An encoder with its own bearings is clamped on a servo motor's shaft, and this part keeps its base from turning without forcing those bearings. The base has two M3 threads 14 mm from the axis, on opposite sides. The motor's bracket has two more 29 mm out, a quarter turn from those, and its face looks toward the base's, with this part between them. A 16 mm shaft passes through the middle. A ring of the bracket, 60.3 mm inside, stands level with its threads, and a cap 67 mm in bore closes over everything.

The shaft may run 0.03 mm out of true at 3000 rpm, and it grows 0.1 mm lengthways as it warms. A turn is read as 10,000 counts. Assemblers need to trim the base's angle by 10 degrees each way. 20,000 a year.

It must be stiff in turning and soft in every other direction, which suits a flat flexure: one stamping of hard 301 strip, 0.3 mm thick, with no joints to work loose.

An inner ring, screwed to the base, hangs in a frame on two beams. The frame hangs between two ears on two more, at right angles. Turning loads the beams along their length, for an estimated 700 N m/rad, still to be tested; a sideways shift only bends them. Each beam is 0.8 wide with 10.5 mm free on both sides of its middle, so a pair gives about 4 × 12EI/L³ = 100 N/mm, or some 90 once the frame's own give is counted. Run-out of 0.03 mm then costs the bearings 3 N and the beams about 130 MPa, low for hard strip. Growth bends the thin way.

The frame is 59.4 mm across, so it moves freely inside the bracket's ring. The ears have curved slots for the 10 degrees of trim.

CAD program (OpenSCAD, mm):

```openscad
// Encoder leaf spring. The ring hangs in the frame on beams along X, and the frame between the ears on beams along Y.

$fn = 96;
FN_LARGE = 360;  // the large circles

FRAME = 130;
CLEAR_3 = 3.4;
LEAF_T = 0.3;
LEAF_RING = [21, 34];
LEAF_FRAME_D = 59.4;
LEAF_EAR_R = 29;
LEAF_SCREW_R = 14;
// two crossed pairs of beams: 90 N/mm across, 700 N m/rad in turning
LEAF_BEAM = [26, 0.8];
LEAF_SLIT = 1;
LEAF_POST = 5;
// inner edges of the two pairs; the ears' circle and width
LEAF_BEAM_AT = [23.7, 18];
LEAF_EAR = [65, 18];
LEAF_TRIM = 10;

length = LEAF_BEAM[0];
width = LEAF_BEAM[1];
side = LEAF_BEAM_AT[0];
top = LEAF_BEAM_AT[1];

function polar(r, angle) = r * [cos(angle), sin(angle)];

// Points of an arc, without its last one.
function arc(center, r, from, to, n = 48) =
    [for (i = [0 : n - 1]) center + polar(r, from + (to - from) * i / n)];

module annulus(inner, outer) {
    difference() {
        circle(d = outer, $fn = FN_LARGE);
        circle(d = inner, $fn = FN_LARGE);
    }
}

module slot(length, width) {
    hull()
        for (x = [-1, 1])
            translate([x * (length - width) / 2, 0])
                circle(d = width);
}

// Slot along an arc about the origin, from -angle to angle.
module slot_arc(r, angle, width) {
    polygon(concat(
        arc([0, 0], r + width / 2, -angle, angle),
        arc(polar(r, angle), width / 2, angle, angle + 180),
        arc([0, 0], r - width / 2, angle, -angle),
        arc(polar(r, -angle), width / 2, 180 - angle, 360 - angle)
    ));
}

module slits() {
    // around the ring and inside the beams along X, broken by the posts
    offset(r = 0.4) offset(r = -0.4)
        difference() {
            union() {
                annulus(LEAF_RING[1], LEAF_RING[1] + 2 * LEAF_SLIT);
                for (s = [-1, 1])
                    translate([0, s * (top - LEAF_SLIT / 2)])
                        slot(length, LEAF_SLIT);
            }
            square([LEAF_POST, FRAME], center = true);
        }
    for (s = [-1, 1]) {
        translate([0, s * (top + width + LEAF_SLIT / 2)])
            slot(length, LEAF_SLIT);
        translate([s * (side - LEAF_SLIT / 2), 0])
            rotate(90)
                slot(length, LEAF_SLIT);
    }
}

module ears() {
    offset(r = 2) offset(delta = -2)
        difference() {
            intersection() {
                circle(d = LEAF_EAR[0], $fn = FN_LARGE);
                square([FRAME, LEAF_EAR[1]], center = true);
            }
            square([2 * (side + width + LEAF_SLIT), FRAME], center = true);
        }
}

// Post between a beam along Y and its ear.
module ear_post() {
    difference() {
        square([LEAF_SLIT + width, LEAF_POST], center = true);
        for (s = [-1, 1])
            translate([0, s * LEAF_POST / 2])
                circle(d = LEAF_SLIT);
    }
}

module leaf() {
    linear_extrude(LEAF_T)
        difference() {
            union() {
                difference() {
                    intersection() {
                        annulus(LEAF_RING[0], LEAF_FRAME_D);
                        square([2 * (side + width), FRAME], center = true);
                    }
                    slits();
                }
                ears();
                for (s = [-1, 1])
                    translate([s * (side + width + LEAF_SLIT / 2), 0])
                        ear_post();
            }
            for (a = [0, 180])
                rotate(a)
                    slot_arc(LEAF_EAR_R, LEAF_TRIM, CLEAR_3);
            for (s = [-1, 1])
                translate([0, s * LEAF_SCREW_R])
                    circle(d = CLEAR_3);
        }
}

leaf();
```
